Inside a toy robot's folding neck, a second bar keeps the head level. Design that bar. Datum: its lower pivot, with Z = 0 on the face of the fixed bracket beside it.

- Pivots: 54 mm apart, as on the neck's column, on steel pins 3 x 32 mm. The pins turn in the neighbouring parts, so they must be held here.
- Lower end: on the negative side of the bracket's face.
- Upper end: between two cheeks whose inner faces are at Z ±7.5.
- From the lower end up to the cheeks, keep within 4.9 mm of the pivots' line and above Z -7.
- Swing: 70 degrees.
- Load when a hand presses the head's edge: 103 N pull or 62 N push.
- 50,000 a year; no upkeep.

The bar sees 103 N in tension and 62 N in compression, so buckling matters too. I choose acetal, injection moulded: it slides on its neighbours without upkeep and keeps a press fit on the pins.

The bar is 6.8 mm wide and 4.5 thick. Beside a 3 mm pin it has 3.8 × 4.5 = 17 mm² left, so 103 N gives 6 MPa. As a strut it would buckle at about 470 N, over seven times the push.

It runs 0.2 mm off the bracket's face. At the lower eye a boss extends it to Z -6.2, for a longer grip on the pin. At the upper eye bosses reach Z ±7.3, which centres the link between the cheeks with 0.2 mm of play on each side. Both bores are 2.94 mm, so the pins are pressed in. The piece parts at one face of the bar.

The model, in build123d:

```python
"""Levelling link. Modelled about its lower eye."""

import math
from build123d import *

DRAFT = 0.75
PLAY = 0.2
NECK_L = 54
NECK_PIN_D = 3
LINK_T = 4.5
CHEEK_X = (7.5, 10.5)


def polar(radius, degrees, centre=(0, 0)):
    return (centre[0] + radius * math.cos(math.radians(degrees)), centre[1] + radius * math.sin(math.radians(degrees)))


BOX_SEAM = 3.5
HORN_T = 3.5


def tan(degrees):
    return math.tan(math.radians(degrees))


def peg(x, y, z0, z1, d, draft=DRAFT):
    """A round boss or core pin, d across at z0 and thinner towards z1."""
    plane, long = Plane((x, y, z0), x_dir=(0.6, 0.8, 0), z_dir=(0, 0, z1 - z0)), abs(z1 - z0)
    return Solid.make_cone(d / 2, d / 2 - long * tan(draft), long, plane) if draft else Solid.make_cylinder(d / 2, long, plane)


def drafted(outline, z0, z1, draft=DRAFT):
    """A solid from outline(inset) at z0, drafted towards z1."""
    return Solid.make_loft([Pos(0, 0, z0) * outline(0), Pos(0, 0, z1) * outline(abs(z1 - z0) * tan(draft))], ruled=True)


def wrap(circles, inset=0):
    """The outline of a band round circles (x, y, radius), listed anticlockwise."""
    normals = []
    for a, b in zip(circles, circles[1:] + circles[:1]):
        normals.append(math.degrees(math.atan2(b[1] - a[1], b[0] - a[0]) - math.acos((a[2] - b[2]) / math.dist(a[:2], b[:2]))))
    edges = []
    for k, (a, b) in enumerate(zip(circles, circles[1:] + circles[:1])):
        turn = (normals[k] - normals[k - 1]) % 360
        edges.append(Edge.make_three_point_arc(*(polar(a[2] - inset, normals[k - 1] + turn * f, a) for f in (0, 0.5, 1))))
        edges.append(Edge.make_line(polar(a[2] - inset, normals[k], a), polar(b[2] - inset, normals[k], b)))
    return Wire(edges)


def lobe(circles, z0, z1, inset=0, draft=DRAFT):
    """A drafted solid round circles."""
    return drafted(lambda less: wrap(circles, inset + less), z0, z1, draft)


def cut(*tools):
    add(list(tools), mode=Mode.SUBTRACT)


side = BOX_SEAM - HORN_T - PLAY
with BuildPart() as link:
    add(lobe([(0, 0, 3.4), (0, NECK_L, 3.4)], side, side - LINK_T, draft=0))
    add([peg(0, 0, side - 2, side - 6, 6.6), peg(0, NECK_L, side - 2, PLAY - CHEEK_X[0], 6.6), peg(0, NECK_L, side - 1, CHEEK_X[0] - PLAY, 6.6)])
    cut(*[peg(0, y, -10, 10, NECK_PIN_D - 0.06, 0) for y in (0, NECK_L)])

result = link.part
```
